A palletizing robot's forearm joins its driven elbow to the wrist.
- Datum: wrist pivot, mid-width; x to the elbow, y up, z to the near side.
- Wrist: two bearings 30 x 55 x 17 mm with seals and circlips, in a fork 82 mm wide.
- Elbow, x 1,430: reducer body 255 mm, flange 295 mm on z +2, 24 M10 on 276 mm. Motor plate on z -82: spigot 100 mm, four M12 on 200 mm. Grease inlet M8 x 1.
- A 30 mm stop pin at (1,484, 165), 70 mm deep from z +38, held by an M12 screw from behind. In a crash it is struck near z +134 and bends at 32 kN.
- Buffers 54 x 34 mm at z +13 strike the underside 280 mm before the elbow, and a tail 180 mm from its axis at 26°, with 85 kN.
- M6 cable clips: on top at x 212 and 1,006; far side at (1,215, 30).
- Gauge hole 8 mm at x 1,267.
- Elbow torque 3,200 N m; 300 a year.

A long hollow beam with a large stepped housing at one end suits a cored sand casting. Ductile iron takes the buffers' blows and holds the threads.

The beam is a box 75 mm thick with walls of about 9 mm. It deepens from 92 mm at the wrist toward 220 mm at the elbow, as the bending does. At x 1,080, 3,200 N m at the elbow leaves 2,420 N m and about 13 MPa. A crash on the closing buffer, 85 kN at 280 mm from the elbow, leaves up to 18,000 N m and about 95 MPa there. Ductile iron yields at 250 MPa or more, so stiffness and a castable wall decide. Slots in both flanks carry the core and let the sand out.

The nose is milled to 76 mm, 3 mm clear of the fork on each side, and bored through for both bearings. The reducer's steps are bored from one side, down to the motor plate's 100 mm bore, so they share one axis.

Where the closing buffer strikes, the wall is thickened inside to 23 mm. The tail and the stop pin's boss grow out of the head, which is solid enough for the pin's load: below the recess for the reducer's flange the boss keeps a root of 79 x 48 mm, which 32 kN at z +134 twists with 5,000 N m. With the shear that makes about 225 MPa, under the 250 at which the weakest ductile iron yields. The same recess parts the tail from the head above z +2, so 85 kN at z +13 bends its root with 2,640 N m and twists it with 3,230 N m. A tail that ended at 42° would have a root of 40 x 54 mm, in which that makes about 360 MPa with the shear, where ductile iron yields at 250 to 320. So the tail is wider on the side that isn't struck and ends at 50°: its root of 60 x 54 mm bears about 215 MPa.

CAD program (FreeCAD, mm):

```python
"""Forearm."""

import math
import FreeCAD as App
import Part
from FreeCAD import Vector

FOREARM = 1430


def polar(radius, angle, about=(0, 0)):
    return about[0] + radius * math.cos(math.radians(angle)), about[1] + radius * math.sin(math.radians(angle))


def circle_of(radius, count, start=0):
    return [polar(radius, start + 360 * k / count) for k in range(count)]


DRAFT = 1.5
STOCK = 3
LEAD, SEAL_LEAD = 1, 1.5  # lead-in chamfers: of bores and spigots, and of the steps that a seal enters
PITCH = {3: 0.5, 4: 0.7, 5: 0.8, 6: 1, 8: 1.25, 10: 1.5, 12: 1.75, 16: 2}
CLEAR = {3: 3.4, 4: 4.5, 5: 5.5, 6: 6.6, 8: 9, 10: 11, 12: 13.5, 16: 17.5, 20: 22}
TOOLING_HOLE = 6  # holds a long casting on the machine's table


class Disc(tuple):
    """A boss that an outline wraps: (x, y, radius)."""


def outline(nodes, z=0, inset=0):
    """A wire at height z, counter-clockwise round Discs and through corners (x, y, fillet radius), drawn in by inset."""
    wraps = [n[2] if isinstance(n, Disc) else 0 for n in nodes]
    ways = []
    for k, a in enumerate(nodes):
        j = (k + 1) % len(nodes)
        b = nodes[j]
        ways.append(math.degrees(math.atan2(b[1] - a[1], b[0] - a[0]) - math.asin((wraps[j] - wraps[k]) / math.dist(a[:2], b[:2]))) - 90)
    bends = []
    for k, node in enumerate(nodes):
        before = ways[k - 1]
        if wraps[k]:
            turn = (ways[k] - before) % 360
            r, centre = wraps[k], node
        else:
            turn = (ways[k] - before + 180) % 360 - 180
            r = math.copysign(node[2], turn)  # negative in a hollow corner
            centre = polar(-r / math.cos(math.radians(turn / 2)), before + turn / 2, node)
        if r:
            bends.append([Vector(*polar(r - inset, before + turn * i / 2, centre), z) for i in range(3)])
        else:
            bends.append([Vector(*polar(-inset / math.cos(math.radians(turn / 2)), before + turn / 2, node), z)])
    edges = []
    for k, points in enumerate(bends):
        if len(points) == 3:
            edges.append(Part.Arc(*points).toShape())
        edges.append(Part.LineSegment(points[-1], bends[(k + 1) % len(bends)][0]).toShape())
    return Part.Wire(edges)


def section(*corners):
    """A round piece from its half section, (radius, z), revolved about Z."""
    points = [Vector(x, 0, z) for x, z in dict.fromkeys(corners)]
    face = Part.Face(Part.makePolygon(points + points[:1]))
    return face.revolve(Vector(0, 0, 0), Vector(0, 0, 1), 360)


def top(z, x=0, y=0):
    return App.Placement(Vector(x, y, z), App.Rotation())


def under(z, x=0, y=0):
    return App.Placement(Vector(x, y, z), App.Rotation(Vector(1, 0, 0), 180))


def placed(cutter, face, spots=((0, 0),)):
    return [cutter.transformed((face * App.Placement(Vector(u, v, 0), App.Rotation())).toMatrix()) for u, v in spots]


def flat(face, size):
    """A milled round face; stock stands above it."""
    return placed(Part.makeCylinder(size / 2, STOCK + 1), face)


def bore(face, steps, back=0, sealing=()):
    """A stepped bore, (diameter, depth) from the mouth inward; back is the lead-in at the far end, sealing the further steps that a seal enters."""
    corners, above = [(0, 0)], 0
    for k, (d, depth) in enumerate(steps):
        lead = SEAL_LEAD * (k in sealing) if k else LEAD
        corners += [(d / 2 + lead, -above), (d / 2, -above - lead), (d / 2, -depth)]
        above = depth
    r, end = corners.pop()
    return placed(section(*corners, (r, end + back), (r + back, end), (0, end)), face)


def drill(face, spots, d, depth):
    return placed(Part.makeCylinder(d / 2, depth, Vector(0, 0, -depth)), face, spots)


def tap(face, spots, d, depth):
    """Blind tapped holes, with the core drilled deeper than the thread."""
    core = round(d - PITCH[d] + 0.01, 1)
    drilled = depth + 3 * PITCH[d]
    return placed(section((0, 0), (d / 2, 0), (d / 2, -depth), (core / 2, -depth), (core / 2, -drilled), (0, -drilled)), face, spots)


def tapered(nodes, height, taper=DRAFT):
    """Extrudes an outline from the parting to that height, with draft."""
    inset = abs(height) * math.tan(math.radians(taper))
    return Part.makeLoft([outline(nodes), outline(nodes, height, inset)], True, True)


def drafted(nodes, ahead, behind, taper=DRAFT):
    """Extrudes an outline that lies on the parting to both sides, with draft."""
    return tapered(nodes, ahead, taper).fuse(tapered(nodes, -behind, taper)).removeSplitter()


def walls_of(piece, z):
    """The edges of the end faces at z and -z."""
    return [e for e in piece.Edges if abs(abs(e.CenterOfMass.z) - z) < 0.001]


# the elbow's reducer: z = 0 is its output face, the motor lies toward +z
FLANGE_D, BODY_D, CAVITY_D = 295, 255, 234
FLANGE_BACK, SPIGOT_END, CARRIER_BACK = 58, 98, 108
MOTOR_SEAT = 142  # z of the housing's face under the adapter plate
CASE_HOLES = circle_of(138, 24, 7.5)
MOTOR_PCD, MOTOR_SPIGOT = 200, 100
ARM_FACE = 60

BEARING_OD = 55
BEARING_WIDTH = 17
CUP_SEAT = BEARING_OD - 0.04  # P7
SEAL_ROOM = 7
CIRCLIP, CIRCLIP_GROOVE = 2, (58, 2.15)  # DIN 472 55 x 2

BUFFER_LONG, BUFFER_WIDE = 54, 34
TAIL_R, TAIL_FROM, TAIL_TO = 180, 26, 50  # the forearm's tail ends the elbow's opening; it is wide because only its root below the reducer's flange holds it
CLOSING_STOP_AT = 280  # and its lower flank, this far from the elbow, the closing
LEVEL_STOP_D, LEVEL_STOP_DEPTH, LEVEL_STOP_R, LEVEL_STOP_ANGLE = 30, 70, 174, 72
ZERO_PIN = 8
ELBOW_ZERO = 163


def dog(radii, start, end, about=(0, 0)):
    """The corners of a lug with radial flanks."""
    return [(*polar(r, angle, about), 4) for r, angle in zip((*radii, *radii[::-1]), (start, start, end, end))]


def cored(face, steps):
    """The room that a core leaves in a stepped bore: the bore less its machining stock, with draft."""
    wall, above = [(0, STOCK + 1)], -STOCK - 1
    for d, depth in steps:
        floor = depth + STOCK + 1 if depth == steps[-1][1] else depth - STOCK
        wall += [(d / 2 - STOCK, -above), (d / 2 - STOCK - 1, -floor)]
        above = floor
    return placed(section(*wall, (0, -above)), face)


FORE_HALF, FORE_WALL, NOSE_R, FORE_DEEP, FORE_HEAD_R = 38, 9, 46, 110, 149  # the forearm, which the elbow's stops meet
FORE_TAPER = math.degrees(math.asin((FORE_DEEP - NOSE_R) / FOREARM))
ELBOW_BUFFERS_AT = 13
FORE_BACK, FORE_RIM, FORE_FLANGE_SEAT = ARM_FACE - MOTOR_SEAT, 54, ARM_FACE - FLANGE_BACK  # the motor's side
FORE_SLOTS, FORE_SLOT, FAR_SLOT = (273, 1106), (146, 40), 96
FORE_CLIPS, MOTOR_3_CLIP = (212, 1006), (1215, 30, -44)
FLANK_PAD, LEVEL_BOSS = (70, 14), (12, 30, 46)  # inside the flank that strikes the closing stop: length, height; the level stop's boss: two thirds of the angle from its middle to each side of its root, its radius about the pin less 1, its depth toward the far side
LEVEL_STOP_AT = polar(LEVEL_STOP_R, LEVEL_STOP_ANGLE, (FOREARM, 0))
FLARE_FROM, FLARE_TO, FLARE_R = 1080, polar(162, 125, (FOREARM, 0)), 600  # the upper side rises to the head


def fore_top(x, lift=0):
    """The plane of the forearm's upper side at x."""
    y = NOSE_R / math.cos(math.radians(FORE_TAPER)) + x * math.tan(math.radians(FORE_TAPER))
    turn = App.Rotation(Vector(0, 0, 1), FORE_TAPER) * App.Rotation(Vector(1, 0, 0), -90)
    return App.Placement(Vector(*polar(lift, FORE_TAPER + 90, (x, y)), 0), turn)


FORE_FACE = flat(top(FORE_HALF), 92)
FORE_BACKS = flat(under(-FORE_HALF), 92) + flat(under(FORE_BACK, FOREARM), 242)

groove_d, groove_wide = CIRCLIP_GROOVE
first = SEAL_ROOM + BEARING_WIDTH + CIRCLIP - groove_wide / 2
FORE_BORE = bore(top(FORE_HALF), [(CUP_SEAT, 2 * FORE_HALF)], back=LEAD)
FORE_BORE += [Part.makeCylinder(groove_d / 2, groove_wide, Vector(0, 0, FORE_HALF - middle - groove_wide / 2)) for middle in (first, 2 * FORE_HALF - first)]

# the stepped bore that takes the reducer's case and the spigot of its motor plate
sunk = ARM_FACE - FORE_HALF
SEAT_STEPS = [(FLANGE_D + 6, FLANGE_BACK - sunk), (BODY_D, SPIGOT_END + 2 - sunk), (CAVITY_D, CARRIER_BACK + 4 - sunk), (MOTOR_SPIGOT, MOTOR_SEAT - sunk)]
FORE_SEAT = bore(top(FORE_HALF, FOREARM), SEAT_STEPS, back=LEAD, sealing=(1,))
FORE_CASE_TAPS = tap(top(FORE_FLANGE_SEAT, FOREARM), CASE_HOLES, 10, 23)
# Blind, so that no grease passes the motor plate's O-ring by them.
FORE_MOTOR_TAPS = tap(under(FORE_BACK, FOREARM), circle_of(MOTOR_PCD / 2, 4, 45), 12, 19)
FORE_GREASE = [Part.makeCylinder(4, 32, Vector(FOREARM + FORE_HEAD_R - 0.8, 0, -46), Vector(-1, 0, 0))]
FORE_CLIP_TAPS = [cutter for x in FORE_CLIPS for cutter in tap(fore_top(x, 7.9), [(0, -14)], 6, 12)]
FORE_FAR_CLIP_TAP = drill(under(MOTOR_3_CLIP[2], *MOTOR_3_CLIP[:2]), [(0, 0)], 6, FORE_WALL - FORE_HALF - MOTOR_3_CLIP[2])
ZERO_SINK = ZERO_PIN + 2
FORE_ZERO = placed(section((0, 0), (ZERO_SINK / 2, 0), (ZERO_PIN / 2, (ZERO_PIN - ZERO_SINK) / 2), (ZERO_PIN / 2, -FORE_HALF), (0, -FORE_HALF)),
                   under(0, FOREARM), [(-ELBOW_ZERO, 0)])
FORE_ZERO_WAY = drill(under(-FORE_HALF, FOREARM), [(-ELBOW_ZERO, 0)], ZERO_SINK + 2, FORE_HALF)
FORE_STOP_FACE = flat(top(FORE_HALF, *LEVEL_STOP_AT), 112)
FORE_STOP_SEAT = bore(top(FORE_HALF, *LEVEL_STOP_AT), [(LEVEL_STOP_D, LEVEL_STOP_DEPTH)])
FORE_STOP_BOLT = drill(under(-LEVEL_BOSS[2], *LEVEL_STOP_AT), [(0, 0)], CLEAR[12], LEVEL_BOSS[2] + FORE_HALF - LEVEL_STOP_DEPTH)
FORE_TOOLING = drill(top(FORE_WALL - FORE_HALF), [(x + u, 0) for x in FORE_SLOTS for u in (-60, 60)], TOOLING_HOLE, FORE_WALL)


def forearm_pattern():
    flare = [(FOREARM - 40, FORE_DEEP + 16, 20), (*FLARE_TO, 60), (FLARE_FROM, fore_top(FLARE_FROM).Base.y, FLARE_R)]
    arm = drafted([Disc((0, 0, NOSE_R)), Disc((FOREARM, 0, FORE_DEEP)), *flare], FORE_HALF - 0.5, FORE_HALF - 0.5)
    arm = arm.makeFillet(7, walls_of(arm, FORE_HALF - 0.5))
    low = STOCK - FORE_BACK - FORE_RIM
    parts = [
        Part.makeCone(FORE_HEAD_R, FORE_HEAD_R - 0.2, FORE_FLANGE_SEAT + STOCK, Vector(FOREARM, 0, 0)),
        Part.makeCone(FORE_HEAD_R - 1, FORE_HEAD_R, FORE_RIM, Vector(FOREARM, 0, -FORE_RIM)),
        Part.makeCone(117, FORE_HEAD_R - 1, low, Vector(FOREARM, 0, -FORE_RIM - low)),
    ]
    parts.append(drafted(dog((FORE_HEAD_R - 10, TAIL_R + BUFFER_LONG / 2), TAIL_FROM, TAIL_TO, (FOREARM, 0)), ELBOW_BUFFERS_AT + BUFFER_WIDE / 2 + 2, FORE_RIM - 2))
    half, beyond, back = LEVEL_BOSS
    root = [(*polar(FORE_HEAD_R - 10, LEVEL_STOP_ANGLE + 1.5 * way * half, (FOREARM, 0)), 0) for way in (1, -1)]
    parts.append(drafted([*root, Disc((*LEVEL_STOP_AT, beyond + 1))], FORE_HALF + STOCK, back))
    parts.append(Part.makeCone(12, 15, 8, Vector(*MOTOR_3_CLIP)))
    parts.append(Part.makeCone(38, 37, FORE_HALF + STOCK))
    parts.append(Part.makeCone(37, 38, FORE_HALF + STOCK, Vector(0, 0, -FORE_HALF - STOCK)))
    for x in FORE_CLIPS:
        pad = App.Placement(fore_top(x).Base, App.Rotation(Vector(0, 0, 1), FORE_TAPER))
        parts += placed(drafted([(-30, -4, 0), (30, -4, 0), (18, 8, 5), (-18, 8, 5)], 26, 26, 1), pad)
    for part in parts:
        arm = arm.fuse(part)
    return arm.removeSplitter()


def forearm_hollow():
    start, end = 62, FOREARM - ELBOW_ZERO - 12
    y0, y1, knee = (fore_top(x).Base.y - FORE_WALL for x in (start, end, FLARE_FROM))
    flared = knee + (FLARE_TO[1] - FORE_WALL - knee) * (end - FLARE_FROM) / (FLARE_TO[0] - FLARE_FROM)
    room = drafted([(start, -y0, 14), (end, -y1, 14), (end, flared, 14), (FLARE_FROM, knee, FLARE_R), (start, y0, 14)], FORE_HALF - FORE_WALL, FORE_HALF - FORE_WALL)
    room = room.makeFillet(6, walls_of(room, FORE_HALF - FORE_WALL))
    (long, high), x = FLANK_PAD, FOREARM - CLOSING_STOP_AT
    y = FORE_WALL - fore_top(x).Base.y
    pad = outline([(x - long, y - 4, 0), (x + long, y - 8, 0), (x + long / 2, y + high, 20), (x - long / 2, y + high, 20)], -FORE_HALF)
    room = room.cut(Part.Face(pad).extrude(Vector(0, 0, 2 * FORE_HALF)))
    r = FORE_SLOT[1] / 2 + 1
    for long, way in ((FORE_SLOT[0], 1), (FAR_SLOT, -1)):
        reach = long / 2 + 1 - r
        for x in FORE_SLOTS:
            room = room.fuse(tapered([Disc((x - reach, 0, r)), Disc((x + reach, 0, r))], way * (FORE_HALF + 25)))
    return room.removeSplitter()


arm = forearm_pattern()
arm = arm.cut(forearm_hollow())
for cutters in (cored(top(FORE_HALF, FOREARM), SEAT_STEPS), FORE_FACE, FORE_BACKS, FORE_BORE, FORE_SEAT, FORE_CASE_TAPS, FORE_MOTOR_TAPS, FORE_GREASE,
                FORE_CLIP_TAPS, FORE_FAR_CLIP_TAP, FORE_ZERO_WAY, FORE_ZERO, FORE_STOP_FACE, FORE_STOP_SEAT, FORE_STOP_BOLT, FORE_TOOLING):
    for cutter in cutters:
        arm = arm.cut(cutter)

result = arm.removeSplitter()
Part.show(result)
```
